Three of these work side by side in a caulking gun, 300,000 a year, to grip a smooth 7.94 mm rod (skin 42 HRC, sometimes oily) when pushed forward and to slide freely back along it when the push ends. From the rod's axis, a 5.9 mm pin pushes the rearmost one at 18.5 to 21.4 mm below with 1 kN, at times 1.5 kN, which the three share; springs of 12.5 mm on the axis and 11 mm centred 16 mm below press on the front one, and a 16 mm boss round the rod squares them up at rest. From 8 mm below the axis downward they pass between trigger cheeks 13 mm apart, and the frame leaves 26 mm below the axis and 19 mm above.

Pushed off centre, the plate tilts and two edges of its hole bite the rod. The closer those edges lie along the rod, the less friction it needs to lock. A countersink from behind cuts the land from 3.42 to 2.5 mm and the edge distance to 3.35 mm, so it locks from 3.35 / (2 × 18.5) = 0.09; without it, 0.11. The countersink also leads the rod in at assembly.

Oil can bring friction below that, so the edges must bed into the rod. The plate is 42CrMo4 at 54 HRC, harder than the rod's skin. That grip still has to be tested.

The 8.2 mm hole leaves 0.26 mm of play for sliding back. The head is 19 mm wide round the hole; the tail narrows to 12 mm to pass the cheeks and ends 25 mm below the axis, past the pin. It is stamped from strip, reamed, hardened and zinc plated. Hydrogen from the plating can crack steel this hard, so within 4 hours of plating it is baked for 24 hours at 190 to 200 °C, which must stay below its tempering temperature.

CAD program (CadQuery, mm):

```python
"""Drive plate.

The rod's axis is Z, with forward at +Z and down at +X; z = 0 is the middle of the hole's land.
"""

import cadquery as cq

GRIP_HOLE, DRIVE_SINK = 8.2, 10
PLATE_T = 3.42
DRIVE_LAND = PLATE_T - (DRIVE_SINK - GRIP_HOLE) / 2
DRIVE_PLATE = [(-10, 9.5, 4), (6, 9.5, 2), (8, 6, 2), (25, 6, 3)]


def both_sides(half):
    """A whole outline from the corners on one side of X."""
    return half + [(x, -y, r) for x, y, r in reversed(half)]


corners = both_sides(DRIVE_PLATE)

plate = (
    cq.Workplane("XY", origin=(0, 0, DRIVE_LAND / 2))
    .polyline([(x, y) for x, y, r in corners])
    .close()
    .extrude(-PLATE_T)
)
for x, y, r in corners:
    corner = cq.selectors.NearestToPointSelector((x, y, (DRIVE_LAND - PLATE_T) / 2))
    plate = plate.edges("|Z").edges(corner).fillet(r)

result = (
    plate.faces("<Z")
    .workplane(origin=(0, 0, 0))
    .cskHole(GRIP_HOLE, DRIVE_SINK, 90)
)
```
